Base of a robot's domed lid and ceiling of its cargo bay. Datum: middle axle, centre line; y to the tail.

- Fits inside the dome's foot: 304 x 496 mm, corners 107, centred at y -1. The dome's frames take M4 screws at (±108, -210.5), (±138, -62), (±138, 70), (±111, 205.5) and M4 studs at (±138, -102).
- Two ribs above carry the lid's bending: M4 studs at x ±37, y -175, -70, 80, 228.5.
- A soft seal below pushes up with 43 N in all.
- Hinge arms pass through at x 52 to 62 each side, y -207 to -193.
- Latch: the spindle, 25 mm across, stands at (0, 212). With its claw open it fills x -13 to 27, y 195 to 225; with the claw locked, x -13 to 25, y 199 to 232.
- To fit the lid, it is lowered over the locked claw 15 mm too far back, then pushed forward.
- Loom grommet for a 22 mm hole at (-16, -200).
- 100 a year.

The ribs take the bending and the seal gives only 43 N, so a thin flat plate will do: 1.5 mm 5052 sheet, cut by laser. It is 303 x 495 mm, half a millimetre inside the dome all round.

The way the lid goes on shapes the openings. While it still stands 15 mm too far back, arms and latch come up that much further forward in the plate. The arm slots are therefore 31 mm long for arms 14 mm deep: 14, plus 15 of slide, plus 2 of play. They are 11 mm wide for the 10 mm arms. The latch opening, 45 x 44 mm, runs from y 183 to 227 for the same reason.

Ten 4 mm holes take pressed-in studs, so ribs and hood can be fixed from above. Eight 4.5 mm holes pass the dome's screws, which lie open from below when the lid is up. The loom gets its 22 mm hole between the arms.

The laser leaves sharp edges, and hands that load or empty the bay can meet them under the raised lid. The outline, the latch opening and the two arm slots therefore have a 0.3 mm chamfer on both faces, which leaves 0.9 mm of the edge upright. The round holes go without: studs, screws and grommet fill them.

CAD program (FreeCAD, mm):

```python
"""Lid plate. The bay's ceiling. It stays a finger's thickness above the shell; only the soft seal closes the gap."""

import FreeCAD as App
import Part
from FreeCAD import Vector

wall = 3
dome_half_w = 155
dome_front = -252
dome_rear = 250
dome_corner = 110
plate_t = 1.5
edge_break = 0.3  # chamfer on the cut edges that a hand meets
hinge_y = -249
neck_in = 42
neck_out = 56
neck_t = 10
stand_w = 104
stand_foot = 22
latch_y = 212
claw_w = 14
spindle_d = 25
lid_slide = 15
striker_y = latch_y + claw_w / 2
neck_x = stand_w / 2 + neck_t


def both_sides(spots):
    return [(side * x, y) for side in (-1, 1) for x, y in spots]


hood_spots, hood_hook_spots = both_sides([(108, -210.5)]), both_sides([(138, -102)])
dome_spots = both_sides([(138, -62), (138, 70), (111, 205.5)])
stand_spots = both_sides([(stand_w / 2 - 15, y) for y in (-175, -70, 80)])
striker_spots = both_sides([(stand_w / 2 - 15, striker_y + 9.5)])
lid_stud_spots = stand_spots + striker_spots + hood_hook_spots
loom_at = (-16, hinge_y + (neck_in + neck_out) / 2)
loom_hole = 22


def pad(w, l, r, z0, z1, at=(0, 0)):
    box = Part.makeBox(w, l, z1 - z0, Vector(at[0] - w / 2, at[1] - l / 2, z0))
    corners = [e for e in box.Edges if abs(e.tangentAt(e.FirstParameter).z) > 0.9]
    return box.makeFillet(r, corners)


def holes(spots, d):
    return [Part.makeCylinder(d / 2, plate_t + 2, Vector(x, y, -1)) for x, y in spots]


inset = wall + 0.5
half, front, rear = dome_half_w - inset, dome_front + inset, dome_rear - inset
plate = pad(2 * half, rear - front, dome_corner - inset, 0, plate_t, (0, (front + rear) / 2))

left, right, front, rear = -spindle_d / 2 - 2.5, stand_w / 2 - stand_foot, latch_y - spindle_d / 2 - lid_slide - 1.5, latch_y + spindle_d / 2 + 2.5
plate = plate.cut(pad(right - left, rear - front, 4, 0, plate_t, ((left + right) / 2, (front + rear) / 2)))  # for the claw
for spot in both_sides([(neck_x - neck_t / 2, loom_at[1] - lid_slide / 2)]):
    plate = plate.cut(pad(neck_t + 1, neck_out - neck_in + lid_slide + 2, 1, 0, plate_t, spot))

level_edges = [e for e in plate.Edges if e.BoundBox.ZLength < plate_t / 2]
plate = plate.makeChamfer(edge_break, level_edges)  # before the round holes, which are filled
for spots, d in ((lid_stud_spots, 4), (hood_spots + dome_spots, 4.5), ([loom_at], loom_hole)):
    plate = plate.cut(holes(spots, d))

result = plate
Part.show(result)
```
